Joins the two legs of a table's end frame and receives the long tie from the other frame. The frame is a flat board assembly that leans 6°; heights here are measured up the board from its foot line, widths from its centre.

- Legs: 25 mm thick, with upright joint faces at 225 mm each side, from 130 to 226 mm up.
- Each leg joint has two 10 × 50 mm dowels, at 166 and 204 mm up, half in each piece.
- The tie butts on the inner face, centred 222.5 mm up. Its end is 80 mm wide and 22 mm high.
- Three 10 mm dowels from the tie, at −25, 0 and 25 mm, enter 18 mm. They lie level, so 6° off square to the board.
- The tie pushes or pulls with 160 N.
- The frame is seen from the table's ends and should look scrolled, in a traditional Spanish manner.
- Needed: 200 a year, for heated rooms.

A 25 mm walnut board matches the legs, so the faces run through flush. The grain runs from leg to leg, and a router cuts the outline.

The top edge cannot stay at the legs' 226 mm. The tie's dowel holes reach 227.5 mm and would break out. It therefore rises to 238 mm in the middle, which leaves about 10 mm of wood above the holes and backs the whole end of the tie.

The lower edge carries the scrolls. They leave about 70 mm of height at the narrowest place. At the middle, 160 N over the 450 mm span gives 18 N·m, or about 2 MPa beside a dowel hole.

The tie's holes are 19 mm deep and drilled at 6° in a jig, leaving 6 mm behind them. Edges are eased to 2 mm except at the leg joints, where they must meet cleanly.

The model, in CadQuery:

```python
"""Cross rail."""

from math import cos, radians, tan
import cadquery as cq

HEIGHT = 740
TOP_T = 22
EDGE_R = 2
RIM = HEIGHT - TOP_T
BOX_L = 1410
RAIL_T = 22
RAIL_H = 88
BASE_T = 22
CLEAT_W = 32
WELL_L = BOX_L - 2 * RAIL_T
BASE_Z = RIM - RAIL_H - BASE_T
CLEAT_X = (WELL_L - CLEAT_W) / 2
SPLAY, LEG_T = 6, 25
JOINT_Y, JOINT_LOW, JOINT_HIGH = 225, 130, 226  # where leg and cross rail meet
CROSS_RAIL = [(55, 238, 150), (125, JOINT_HIGH, 200), (JOINT_Y, JOINT_HIGH, 0), (JOINT_Y, JOINT_LOW, 0),
              (176, 166, 60), (112, 136, 40), (72, 158, 8), (44, 136, 40)]
TIE_D, TIE_L, TIE_IN = 10, 50, 18  # the trestles' dowels
RAIL_DOWELS = (166, 204)
STRETCHER_DOWELS = (-25, 0, 25)
BEARER_H = 20
STRETCHER_Z = 220
LEG_H = BASE_Z - BEARER_H
SOLE_X = CLEAT_X + LEG_H * tan(radians(SPLAY))
STRETCHER_X = SOLE_X - STRETCHER_Z * tan(radians(SPLAY)) - LEG_T / 2 / cos(radians(SPLAY))


def drill(plane, points, d, depth):
    return plane.pushPoints(points).circle(d / 2).extrude(depth, both=True)


def mirrored(corners):
    return [(-x, y, r) for x, y, r in reversed(corners) if x]


def scroll_board(corners):
    """A board sawn to an outline, its edges eased everywhere but at the joints."""
    piece = cq.Workplane("XY").polyline([c[:2] for c in corners]).close().extrude(LEG_T / 2, both=True)
    for x, y, r in corners:
        if r:
            piece = piece.edges(cq.selectors.NearestToPointSelector((x, y, 0))).fillet(r)
    piece = piece.faces("|Z").edges("not(<X or >X)").fillet(EDGE_R)
    for y in (-JOINT_Y, JOINT_Y):
        side = cq.Workplane("YZ", origin=(y, 0, 0))
        piece = piece.cut(drill(side, [(v, 0) for v in RAIL_DOWELS], TIE_D, TIE_L / 2 + 1))
    return piece


piece = scroll_board(CROSS_RAIL + mirrored(CROSS_RAIL))
bottom = (
    cq.Workplane("XY")
    .transformed(rotate=(SPLAY, 0, 0))
    .transformed(offset=(0, 0, STRETCHER_X - SOLE_X))
)
piece = piece.cut(drill(bottom, [(y, STRETCHER_Z) for y in STRETCHER_DOWELS], TIE_D, TIE_IN + 1))

result = piece
```
